Background: the innermost of three shafts in a robot's forearm turns the tool flange. It must run at 3,200 rpm without whirling and carry 22 N m at peak.

Along the shaft, in mm from the rear face of its rear bearing:
- clamped coupling hub, bore 17, from −24 to −4, keyed;
- ball bearings, bore 17, from 0 to 5, 782 to 787 and 993 to 1,003;
- bevel gear, bore 17, keyed, with a shim pack on each side, from 1,003 to 1,031.

The first bearing must be held at its rear, the second at its front, the third at its rear and the gear's shims at their front.

Between the first two bearings the shaft runs in a tube with a 20 mm bore. The motor's shaft ends at −37, and the mating gear's axis crosses at 1,048.

Needed: 1,000 a year.

Everything on this shaft has a 17 mm bore, so it can be one plain bar. I use 42CrMo4 that is sold ground to k6 and saw it to 1,065 mm. No step has to be turned on a piece this slender, and the bearings slide on warm.

Two keyseats for 5 mm keys are milled 3 deep. Even if only the 14 mm core under a keyseat carried the torque, 22 N m would give 41 MPa. Four ground circlip grooves hold bearings and gear.

Whirling is the real limit. Over 782 mm on simple supports a 17 mm bar whirls at about 3,400 rpm, too near to 3,200. A thicker one would soon touch the tube, which now has 1.5 mm of room all round. The third bearing, some 213 mm ahead of the second, holds the shaft's slope there. I estimate 4,600 rpm with it, still to be tested.

The part in CadQuery (millimetres):

```python
"""Inner shaft, along Z toward its bevel gear; the rear face of the rear bearing is at z = 177."""

import cadquery as cq

FOREARM = 1225
BORE = 17
JOURNAL = BORE + 0.01  # k6
GROOVE, GROOVE_WIDE = 16.2, 1.1  # DIN 471: groove diameter, groove width
KEY_WIDE, KEY_HIGH, KEY_LONG, KEY_SUNK = 5, 5, 22, 3  # DIN 6885 A
MITRE_FRONT, MITRE_BACK = 19, 43  # front and back: from the apex
BEARING_WIDE = 10  # 6003
SHIM = 2
BEND_TUBE = (177, 224, 918, 964)
FLANGE_SHAFT = (146, 182, 959, 1211)
EDGE = 0.5
INNER_BEARING_X = FOREARM - MITRE_BACK - SHIM - BEARING_WIDE

# the shaft, with both ends chamfered
result = (
    cq.Workplane("XY", origin=(0, 0, FLANGE_SHAFT[0]))
    .circle(JOURNAL / 2)
    .extrude(FLANGE_SHAFT[3] - FLANGE_SHAFT[0])
    .faces("<Z or >Z")
    .edges()
    .chamfer(EDGE)
)

# circlip grooves, by their lower ends
for z in (
    BEND_TUBE[0] - GROOVE_WIDE,
    BEND_TUBE[3],
    INNER_BEARING_X - GROOVE_WIDE,
    FOREARM + SHIM - MITRE_FRONT,
):
    ring = (
        cq.Workplane("XY", origin=(0, 0, z))
        .circle(GROOVE / 2 + 10)
        .circle(GROOVE / 2)
        .extrude(GROOVE_WIDE)
    )
    result = result.cut(ring)

# keyways, by their middles
keys = (
    cq.Workplane("YZ", origin=(BORE / 2 - KEY_SUNK, 0, 0))
    .pushPoints([
        (0, FLANGE_SHAFT[0] + 14),
        (0, FOREARM + 1 + KEY_LONG / 2 - MITRE_BACK),
    ])
    .slot2D(KEY_LONG, KEY_WIDE, 90)
    .extrude(KEY_HIGH)
)
result = result.cut(keys)
```
